Please design the upper of two hub plates for a 20 kg quadcopter. Datum: hub centre, X forward, Y left.

- Four arms leave at 45 degrees. Under the plate, clamps 48 x 10 mm lie across each arm at radii 95 and 160 mm. Each has M4 bolts 18 mm and 3 mm pins 11.5 mm either side of the arm. Another 3 mm pin enters each arm at radius 95.
- M4 bolts also pass at (±75, ±100.4).
- On top: 10 mm rubber mounts with M3 screws at (±72, ±25), and a 54 x 28 radio taped at (0, -88).
- Power plugs below, on the arm lines, end 62 mm from the centre and must be reached from above.
- 9 mm screw columns stand at (±142, ±54), (±135, ±110), the same with X and Y swapped, and (-82, -142).

Each outer clamp pushes up with 1,200 N at full thrust. We need 60 a year.

The plate ties the arm clamps together and has to leave the plugs within reach. I cut it from 2 mm 7075-T6 by laser, and drill the pin holes, because they set the arms.

Each outer clamp's 1,200 N goes into two bolt heads. At 600 N, a 7 mm head shears 44 mm² of plate at 14 MPa, so 2 mm is ample there.

The outline is a 268 mm square with its corners cut at 167 mm from the centre. That covers the outer clamps, which end at 165 mm, and stays 3.5 mm inside the side columns and 1.7 mm inside the corner ones. The outermost bolt holes keep nearly 5 mm of metal to the edge.

A 134 mm window opens the middle. The plugs end 5 mm inside its edge, while the rubber mounts and the radio still stand on solid sheet.

The part in CadQuery (millimetres):

```python
"""Upper plate."""

from math import cos, radians, sin, sqrt
import cadquery as cq

PLATE = 2
UPPER, UPPER_CORNER, UPPER_WINDOW = 268, 167, 134
CLAMP_STATIONS = (95, 160)
CLAMP_BOLT = 18
PIN_D = 3
CLAMP_PIN = 11.5
LEG_X = (CLAMP_STATIONS[1] - CLAMP_BOLT) / sqrt(2)
LEG_OUT = (CLAMP_STATIONS[1] + CLAMP_BOLT) / sqrt(2)
DAMPER = (72, 25)
CLEAR = {2.5: 2.9, 3: 3.4, 4: 4.5, 6: 6.6}


def four(x, y):
    return [(x, y), (-x, y), (-x, -y), (x, -y)]


def eight(x, y):
    return four(x, y) + four(y, x)


def circle_of(d, count, start=0):
    return [(d / 2 * cos(radians(start + k * 360 / count)), d / 2 * sin(radians(start + k * 360 / count))) for k in range(count)]


def octagon(side, corner, radius, thickness):
    return (
        cq.Workplane("XY")
        .rect(side, side)
        .extrude(thickness)
        .edges("|Z")
        .chamfer(side - corner * sqrt(2))
        .edges("|Z")
        .fillet(radius)
    )


INNER_BOLTS = eight((CLAMP_STATIONS[0] - CLAMP_BOLT) / sqrt(2), (CLAMP_STATIONS[0] + CLAMP_BOLT) / sqrt(2))
SPACER_BOLTS = four(2 * LEG_X - LEG_OUT, LEG_X)
LEG_BOLTS = eight(LEG_X, LEG_OUT) + SPACER_BOLTS
CLAMP_PINS = [p for r in CLAMP_STATIONS for p in eight((r - CLAMP_PIN) / sqrt(2), (r + CLAMP_PIN) / sqrt(2))]
ARM_PINS = circle_of(2 * CLAMP_STATIONS[0], 4, 45)
UPPER_HOLES = {CLEAR[3]: four(*DAMPER), CLEAR[4]: INNER_BOLTS + LEG_BOLTS, PIN_D: CLAMP_PINS + ARM_PINS}

plate = (
    octagon(UPPER, UPPER_CORNER, 5, PLATE)
    .faces(">Z")
    .workplane(origin=(0, 0, 0))
    .hole(UPPER_WINDOW)
)
for d, places in UPPER_HOLES.items():
    plate = plate.faces(">Z").workplane(origin=(0, 0, 0)).pushPoints(places).hole(d)

result = plate
```
